Two of a small quadcopter's four rotors turn anticlockwise, seen from above, and need this propeller. Heights are in millimetres above the top of the motor's cap.

The motor shaft is 0.8 across and ends at +3.7. The propeller must hold on it by itself and come off by hand when broken. It must give 0.093 N at 28,000 rpm in hover and 0.155 N at 36,000 rpm, where the motor has 0.83 N mm to spare for it. A guard stays below the cap's top out to 20 mm radius. When the craft is folded, the tail is 20 mm from the rotor's axis, and the blades should not stick out past it.

It will hit floors and furniture. 200,000 a year.

The folded craft allows 20 mm of radius, and a larger disc needs less power, so I take 18. At full thrust the air alone needs 0.155 N x 8 m/s = 1.2 W, and the shaft gives 0.00083 x 3,770 = 3.1 W. Whether the blade reaches the thrust has to be tested.

PP bends on impact and springs back. Each of the two blades is up to 7 wide and twists from 40° at the root to 14° at the tip. It is 0.75 thick in the middle and about 0.6 at the edges, thick enough to fill from a pin gate on the hub.

The bore is 0.75 ±0.03, so it is 0.02 to 0.08 tight on the shaft at both limits. It ends in a shoulder at +3.7, which sets the height and leaves the hub 0.4 above the cap. A 0.5 vent lets the air out as it is pressed on.

The model, in CadQuery:

```python
"""Propeller B. The rotor's axis is z, and the top of the motor's cap is at z = 22."""

import math
import cadquery as cq

LEAD_IN = 0.3
MOTOR_L = 15.0
MOTOR_SEAT = 5.7
SHAFT_D = 0.8
SHAFT_OUT = 5.0
HUB_D, HUB_TOP, HUB_WAIST, HUB_FOOT, HUB_FOOT_D, PROP_R = 3.5, 26.7, 23.7, 22.4, 2.6, 18.0
BLADE = [(1.0, 1.0, -1.2, 25.2, 40), (4.0, 1.5, -2.2, 25.1, 34), (7.0, 2.1, -3.0, 25.1, 28), (10.0, 2.6, -3.5, 25.1, 23),
         (12.7, 3.0, -3.8, 25.1, 19), (15.5, 3.2, -3.8, 25.2, 16), (18.5, 3.2, -3.6, 25.3, 14)]
BLADE_T, BLADE_EDGE, BLADE_CAMBER = 0.75, 0.5, 0.3  # thick enough to fill
HUB_BORE_D, HUB_VENT_D = 0.75, 0.5
SHAFT_END = MOTOR_SEAT + MOTOR_L + SHAFT_OUT


def turned(*outline):
    """A body of revolution about z, from its (radius, height) corners."""
    return cq.Workplane("XZ").polyline(outline).close().revolve(360, (0, 0, 0), (0, 1, 0))


def blade_sheet(more=0.5):
    """The twisted, cambered sheet that a blade is cut from."""
    sections = []
    for r, lead, trail, z, pitch in BLADE:
        slope, steep = math.tan(math.radians(pitch)), 1 / math.cos(math.radians(pitch))
        chord = [(trail - more, 0, BLADE_EDGE), ((lead + trail) / 2, BLADE_CAMBER, BLADE_T), (lead + more, 0, BLADE_EDGE)]
        upper, lower = ([cq.Vector(r, y, z + y * slope + camber + way * steep * t / 2) for y, camber, t in chord] for way in (1, -1))
        sections.append(cq.Wire.assembleEdges([
            cq.Edge.makeThreePointArc(*upper),
            cq.Edge.makeLine(upper[2], lower[2]),
            cq.Edge.makeThreePointArc(*lower[::-1]),
            cq.Edge.makeLine(lower[0], upper[0]),
        ]))
    return cq.Workplane(obj=cq.Solid.makeLoft(sections))


def make_propeller_b():
    """Turns anticlockwise, seen from above."""
    tip = [(PROP_R - 1, BLADE[-1][1] - 0.6), (PROP_R - 0.2, 1.2), (PROP_R, -0.8), (PROP_R - 0.3, -2.5), (PROP_R - 1.2, BLADE[-1][2])]
    rim = [(r, lead) for r, lead, *_ in BLADE[:-1]] + tip + [(r, trail) for r, _, trail, *_ in BLADE[-2::-1]]
    blade = (
        cq.Workplane("XY", origin=(0, 0, HUB_FOOT - 1))
        .spline(rim)
        .close()
        .extrude(HUB_TOP - HUB_FOOT + 2)
        .intersect(blade_sheet())
    )
    bore_r = HUB_BORE_D / 2
    hub = turned((bore_r + 0.25, HUB_FOOT), (HUB_FOOT_D / 2, HUB_FOOT), (HUB_D / 2, HUB_WAIST), (HUB_D / 2, HUB_TOP - 0.15), (HUB_D / 2 - 0.15, HUB_TOP),
                 (SHAFT_D / 2, HUB_TOP), (HUB_VENT_D / 2, SHAFT_END), (bore_r, SHAFT_END), (bore_r, HUB_FOOT + LEAD_IN))
    return hub.union(blade).union(blade.rotate((0, 0, 0), (0, 0, 1), 180))


result = make_propeller_b()
```
